A chest compressor carried by a drone pushes its foot down with this part, 110 times a minute for half an hour. It slides in an acetal bush of 50.3 mm bore and 23.7 mm length. The foot bears on its lower end and snaps into it from inside, with two opposite barbs, 2.2 mm wide and 2.6 high, about 13 mm above that end; the screw nut's carrier is seated on its upper end, 157 mm higher, and fits inside as well. It passes 530 N in use and 1,200 N at peak. Moving mass should be low. 40 a year.

The bush fixes the outside at 50 mm and both neighbours reach inside, so the part is a tube. The free choices are wall, material and surface.

A 1 mm wall has a section of 154 mm². At 1,200 N it bears under 8 MPa, so strength does not decide. The thin wall keeps the tube's mass at about 65 g, where 2 mm would nearly double it.

Drawn 6061-T6 tube comes round and straight enough to slide as it is, so a saw cut to 157 mm gives it its form. One 3.4 mm hole drilled right through, 13 mm from the lower end, gives both barbs their catch and needs no thread or screw on the sliding face. The tube is then anodised black, because bare aluminium would wear against the bush.

The part in CadQuery (millimetres):

```python
"""Ram."""

import cadquery as cq

RAM_D = 50
RAM_WALL = 1
RAM_Z0 = 100
RAM_Z1 = 257
FOOT_CATCH_Z = 113

ram = (
    cq.Workplane("XY")
    .circle(RAM_D / 2)
    .circle(RAM_D / 2 - RAM_WALL)
    .extrude(RAM_Z1 - RAM_Z0)
)
catch_holes = (
    cq.Workplane("YZ")
    .center(0, FOOT_CATCH_Z - RAM_Z0)
    .circle(3.4 / 2)
    .extrude(RAM_D, both=True)
)

result = ram.cut(catch_holes)
```
